The single front wheel of a golf trolley needs a body between its tyre and its bearings. Measured from the wheel's left edge, the rubber tyre sits on a seat 144 mm across and 40 mm wide. Two 608 bearings (8 x 22 x 7 mm) run on a fixed axle; their outer faces lie at 1 and 31 mm, and a spacer 12 mm across fills the 16 mm between them. An arm passes the wheel on its left, so the right side is the one that people see. The wheel carries about 120 N, and three times that over a kerb. It runs through wet grass and is sometimes hosed down. 2,000 are needed a year.

Nylon with 30% glass takes kerbs and water and needs no paint. At this volume one mould pays for itself against milled rims.

A moulding wants even walls, so the three spokes are channels with walls of 2.4 mm. They open to the left, where the arm hides them, and show a closed face on the right. Three cross ribs, about 1.4 mm thick under the face and 1.1 mm at their free edge, keep each channel from spreading. The rim under the tyre is 3.8 mm thick at its thinnest. Its seat has 0.55° of draft, and its bore widens both ways from the middle, where the mould parts.

Moulded holes are not true enough for bearings. The seats are moulded at 21.2 mm and bored to 21.92 mm, which gives 0.08 mm of press. Between them a shoulder of 19.5 mm bore stops both outer rings and clears the spacer. The hub is 28 mm across, with about 2.7 mm of wall round the bearings.

The part in FreeCAD (millimetres):

```python
"""Front rim."""

import math
import FreeCAD as App
import Part
from FreeCAD import Vector

LEAD_IN = 0.5
DRAFT, RIM_DRAFT = 1, 0.55
REAR_W = 70
FRONT_W = 40
FRONT_BORE_R = 68
FRONT_SEAT_R = 72
SPOKE_RIBS = (30, 43, 56)
SPOKE_RIB_T = 1.5
FRONT_SPOKE = dict(front=((11, 26), (40, 36.5), (69, FRONT_W - 0.5)), back=((11, 9), (40, 20), (70, 19)), root=(14, 27, 1.5), tip=(68, 40, 12.7), lean=7, wall=2.4, hollow=(14.2, 67.7))
FRONT_HUB_D, FRONT_HUB_FACE, FRONT_HUB_L = 28, 1, 30
FRONT_BEARING_D = 22
FRONT_BEARING_W = 7
FRONT_SHOULDER_D = 19.5
FRONT_BEARING_PRESS = 0.08

ORIGIN, AXIS = Vector(0, 0, 0), Vector(0, 0, 1)


def tan(angle):
    return math.tan(math.radians(angle))


def round_piece(points):
    """A round piece about the z axis, from the (radius, z) corners of its half section."""
    corners = [Vector(r, 0, z) for r, z in points]
    return Part.Face(Part.makePolygon(corners + corners[:1])).revolve(ORIGIN, AXIS, 360)


def spoke_band(spoke, sink=0, sink_back=0):
    """The dished ring that the spokes are cut from, with its face and its back sunk by so much."""
    face = [Vector(r, 0, z - sink) for r, z in spoke["front"]]
    under = [Vector(r, 0, z - sink_back) for r, z in spoke["back"]]
    outline = Part.Wire([
        Part.Arc(*face).toShape(),
        Part.LineSegment(face[-1], under[-1]).toShape(),
        Part.Arc(*under).toShape(),
        Part.LineSegment(under[0], face[0]).toShape(),
    ])
    band = Part.Face(outline).revolve(ORIGIN, AXIS, 360)
    return band.rotated(ORIGIN, AXIS, 180)  # keeps the seam out of the spoke


def spoke_wedge(spoke, inset=0):
    """A spoke's flat flanks, along x: its root and tip are (radius, height, half width), and the flanks spread by lean toward z = 0, the wheel's left edge."""
    slope = tan(spoke["lean"])
    root, tip = [Vector(r, 0, z + (half - inset) / slope) for r, z, half in (spoke["root"], spoke["tip"])]  # where the flanks would meet
    start, deep = root - (tip - root) * 0.1, tip.z + 2 * REAR_W
    left = Vector(start.x, -deep * slope, start.z - deep)
    right = Vector(start.x, deep * slope, start.z - deep)
    return Part.Face(Part.makePolygon([start, left, right, start])).extrude((tip - root) * 1.2)


def spoke_hollow():
    s = FRONT_SPOKE
    (near, far), taper = s["hollow"], REAR_W * tan(RIM_DRAFT)
    ends = round_piece([(near, 0), (far, 0), (far - taper, REAR_W), (near + taper, REAR_W)])
    ends = ends.rotated(ORIGIN, AXIS, 180)  # keeps the seam out of the spoke
    return spoke_wedge(s, s["wall"]).common(spoke_band(s, s["wall"], 2 * s["wall"])).common(ends)


def spoke_ribs():
    """The cross ribs in a front spoke's hollow."""
    s = FRONT_SPOKE
    ribs = []
    for r in SPOKE_RIBS:
        sections = []
        for z, inset in ((FRONT_W, 0), (0, FRONT_W * tan(RIM_DRAFT))):
            x, y = SPOKE_RIB_T / 2 - inset, FRONT_W / 2 - inset
            sections.append(Part.makePolygon([Vector(r - x, -y, z), Vector(r + x, -y, z), Vector(r + x, y, z), Vector(r - x, y, z), Vector(r - x, -y, z)]))
        ribs.append(Part.makeLoft(sections, True, True))
    return Part.makeCompound(ribs).common(spoke_wedge(s, s["wall"] / 2)).common(spoke_band(s, s["wall"] / 2, -1.5))


def spokes():
    s = FRONT_SPOKE
    spoke = spoke_wedge(s).common(spoke_band(s)).cut(spoke_hollow())
    spoke = spoke.fuse(spoke_ribs())
    return [spoke.rotated(ORIGIN, AXIS, angle) for angle in (60, 180, 300)]


def rim_section(bore_r, seat_r, width, waist):
    slope = tan(RIM_DRAFT)
    return [(bore_r + waist * slope, 0), (seat_r + width * slope, 0), (seat_r, width), (bore_r + (width - waist) * slope, width), (bore_r, waist)]


FRONT_HUB_WAIST, FRONT_WAIST = 11.3, 19.9
FRONT_SEAT_D = FRONT_BEARING_D - FRONT_BEARING_PRESS


def make_front_rim():
    slope, top, seat, shoulder = tan(DRAFT), FRONT_HUB_FACE + FRONT_HUB_L, FRONT_SEAT_D / 2, FRONT_SHOULDER_D / 2
    rim = round_piece(rim_section(FRONT_BORE_R, FRONT_SEAT_R, FRONT_W, FRONT_WAIST))
    hub = round_piece([(0, FRONT_HUB_FACE), (FRONT_HUB_D / 2 - (FRONT_HUB_WAIST - FRONT_HUB_FACE) * slope, FRONT_HUB_FACE), (FRONT_HUB_D / 2, FRONT_HUB_WAIST),
                       (FRONT_HUB_D / 2 - (top - FRONT_HUB_WAIST) * slope, top), (0, top)])
    bore = round_piece([(0, FRONT_HUB_FACE), (seat + LEAD_IN, FRONT_HUB_FACE), (seat, FRONT_HUB_FACE + LEAD_IN), (seat, FRONT_HUB_FACE + FRONT_BEARING_W),
                        (shoulder + 0.3, FRONT_HUB_FACE + FRONT_BEARING_W), (shoulder, top - FRONT_BEARING_W), (seat, top - FRONT_BEARING_W), (seat, top - LEAD_IN),
                        (seat + LEAD_IN, top), (0, top)])
    return rim.multiFuse(spokes() + [hub]).cut(bore).removeSplitter()


result = make_front_rim()
Part.show(result)
```
